This is the foot of a filter column, through which a pump above draws 1,200 L/h. No opening may be wider than 3.5 mm.

Datum: x from the column's front, y from its middle, z from the surface it stands on. At z = 38 it meets a chamber of barrel outline, 57 mm deep and 55 wide. The chamber's plug reaches 7 mm down, 1.95 mm inside that outline, narrowing by 1 degree. It has 7 mm wide beads at the middle of front and rear, 0.8 mm proud, with crests at z = 34. The joint must part at 15 to 40 N.

Behind the base, a rail has two hooks. Their lips lie at x = 57.6 to 59.9, y = ±10.3 to ±13.8, z = 8 to 22, with free space behind them. The column is lowered onto them from above and must be held toward the rail.

100,000 a year, in fresh water.

I make it as one ABS moulding, a tapered cup with walls of about 1.4 to 1.75 mm.

Ten upright slots, 2.8 mm wide, run from the underside up to z = 27. That is about 10 × 2.8 × 25 = 700 mm2, so 333 cm3/s enters at about 0.48 m/s. The front recedes toward the floor and the slots run on through this chin. Four feet lift the floor by 1.5 mm.

The rim has a short lead-in for the plug. The front bead gets a shallow seat and the rear one a window, because a single pin from the rear can then form both. The seats are 8 mm wide for 7 mm beads.

Two L-shaped ribs on the rear wall pass between the hooks and reach 3.5 mm outward behind their lips, with 0.3 to 0.4 mm of play. Their lower ends are bevelled, so they find their way in as the column comes down.

CAD program (CadQuery, mm):

```python
"""Intake base."""

import math
import cadquery as cq

LENGTH, WIDTH = 81, 55
SIDE_R = 270
FRONT_R = 300
CORNER_R = 5.5
SIDE_CENTRE = SIDE_R - WIDTH / 2
CHAMBER_L, HEAD_L = 57, 69.5
DRAFT = 0.6
PLAY = 0.3
FOOT_H = 1.5
BASE_H = 38
WALL = 1.8
SPIGOT_H = 7
MOUTH_LEAD = 0.5
BEAD_OUT, BEAD_W, BEAD_LAND, BEAD_LEAD, BEAD_HOLD, BEAD_DOWN, WINDOW_H = 0.6, 7, 0.6, 26, 36, 4, 3.2
SLOTS, SLOT_PITCH, SLOT_W, SLOT_TOP, SLOT_BACK = 10, 4.6, 2.8, 27, 10
CHIN_BACK, CHIN_R, BASE_DRAFT, BASE_EDGE_R = 5.5, 5, 2, 2.5
FOOT_D, FOOT_X, FOOT_Y = 3, (18, 53.5), 21
RUNNER_Y, RUNNER_T, RUNNER_OUT, RUNNER_FOOT = 8, 2, 5, 3.5  # L-shaped ribs on the rear wall
RUNNER_ENDS = (6, 42)
FOOT_BEVEL = 0.9
BEVEL_H = 3


def rise(length, angle=DRAFT):
    return length * math.tan(math.radians(angle))


def plan(length, inset, corner):
    """Half the outline, cut off at length. Front and back fall away from the middle by 1 degree, as on the chamber above."""
    back = length - inset
    return (
        cq.Sketch()
        .polygon([(-1, 0), (back, 0), (back - rise(WIDTH, 1), WIDTH), (-1, WIDTH), (-1, 0)])
        .push([(LENGTH / 2, -SIDE_CENTRE)])
        .circle(SIDE_R - inset, mode="i")
        .reset()
        .push([(FRONT_R, -rise(FRONT_R, 1))])
        .circle(FRONT_R - inset, mode="i")
        .reset()
        .vertices(">>Y[-2]")
        .fillet(CORNER_R - inset)
        .reset()
        .vertices(">Y")
        .fillet(corner - inset)
        .reset()
    )


def tub(length, inset, start, end, angle=DRAFT, edge=0, corner=CORNER_R):
    """The outline drawn from one height to another, narrowing by the draft angle; edge rounds its bottom."""
    far = plan(length, inset + rise(abs(end - start), angle), corner)
    half = (
        cq.Workplane("XY", origin=(0, 0, start))
        .placeSketch(plan(length, inset, corner), far.moved(cq.Location(cq.Vector(0, 0, end - start))))
        .loft(ruled=True)
    )
    if edge:
        half = half.faces("<Z").edges("not <Y").fillet(edge)
    return half.mirror("XZ", union=True)


def beads(length, wall, down=BEAD_DOWN, width=BEAD_W):
    tip, low, high = wall + rise(down) - BEAD_OUT, -down - BEAD_LAND / 2, -down + BEAD_LAND / 2
    return (
        tub(length, tip, low, low - 1.8, BEAD_LEAD)
        .union(tub(length, tip, low, high, 0))
        .union(tub(length, tip, high, high + 1.2, BEAD_HOLD))
        .intersect(
            cq.Workplane("XY", origin=(0, 0, -down)).box(length, width, SPIGOT_H, centered=(False, True, True))
        )
    )


def seat_pins(length, z, down=BEAD_DOWN):
    # The rear beads sit in windows behind the rail
    top = z - down + BEAD_LAND / 2 + rise(BEAD_OUT, 90 - BEAD_HOLD)
    return cq.Workplane("XY", origin=(length / 2, 0, top - WINDOW_H)).box(
        length, BEAD_W + 1, WINDOW_H, centered=(False, True, False)
    )


def mouth(length, wall, z):
    # What is cut from a rim at z that takes a spigot: a lead-in and the beads' seats
    return (
        seat_pins(length, z)
        .union(beads(length, wall, width=BEAD_W + 1).translate((0, 0, z)))
        .union(tub(length, wall - MOUTH_LEAD, z, z - 1, 35, corner=wall + 0.7))
    )


def runners(x, top, bottom):
    # Two L-shaped ribs on a rear wall at x, which slide behind the rail's hooks
    out, face, y = x + RUNNER_OUT, x + RUNNER_OUT - RUNNER_T, RUNNER_Y + RUNNER_T
    slim = rise(top - bottom)

    def section(d):
        return [
            (x - 1.5 + d, RUNNER_Y + d),
            (out - d, RUNNER_Y + d),
            (out - d, y + RUNNER_FOOT - d),
            (face + d, y + RUNNER_FOOT - d),
            (face + d, y - d),
            (x - 1.5 + d, y - d),
        ]

    bevel = (
        cq.Workplane("XZ", origin=(0, y - slim, 0))
        .polyline([(face, bottom), (face + FOOT_BEVEL + 0.3, bottom), (face, bottom + BEVEL_H)])
        .close()
        .extrude(-RUNNER_FOOT - 1)
    )
    return (
        cq.Workplane("XY", origin=(0, 0, bottom))
        .polyline(section(slim))
        .close()
        .workplane(offset=top - bottom)
        .polyline(section(0))
        .close()
        .loft(ruled=True)
        .cut(bevel)
        .mirror("XZ", union=True)
    )


def base_body(inset, angle):
    """The tapered cup with its receding chin."""
    low, back = FOOT_H + inset, CHAMBER_L - max(inset, PLAY)
    # The chin is an arc that sets off almost straight down
    run, drop = CHIN_BACK + 0.2, BASE_H - low
    bulge = math.tan((math.atan2(run, drop) - math.atan(0.02)) / 2) / 2
    middle = (inset - 0.2 + run / 2 - bulge * drop, BASE_H - drop / 2 - bulge * run)
    side = (
        cq.Workplane("XZ")
        .moveTo(inset - 0.2, BASE_H)
        .threePointArc(middle, (CHIN_BACK + inset, low))
        .lineTo(back - rise(BASE_H), low)
        .lineTo(back, BASE_H)
        .close()
        .extrude(WIDTH, both=True)
        .edges("|Y and <Z")
        .edges("<X")
        .fillet(CHIN_R - inset)
    )
    return tub(HEAD_L, inset, BASE_H, low, angle, BASE_EDGE_R - inset).intersect(side)


def base_room():
    return base_body(WALL - 0.05, 1.5)


def make_base():
    slots = (
        cq.Workplane("YZ", origin=(0, 0, SLOT_TOP / 2))
        .rarray(SLOT_PITCH, 1, SLOTS, 1)
        .rect(SLOT_W, SLOT_TOP)
        .extrude(SLOT_BACK, taper=DRAFT)
    )
    foot = cq.Solid.makeCone(FOOT_D / 2 - 0.3, FOOT_D / 2, FOOT_H)
    feet = (
        cq.Workplane("XY")
        .pushPoints([(x, side * FOOT_Y) for x in FOOT_X for side in (-1, 1)])
        .eachpoint(lambda loc: foot.moved(loc))
    )
    return (
        base_body(0, BASE_DRAFT)
        .union(runners(CHAMBER_L, BASE_H, RUNNER_ENDS[0]))
        .cut(base_room())
        .cut(mouth(CHAMBER_L, WALL, BASE_H))
        .cut(slots)
        .union(feet)
    )


result = make_base()
```
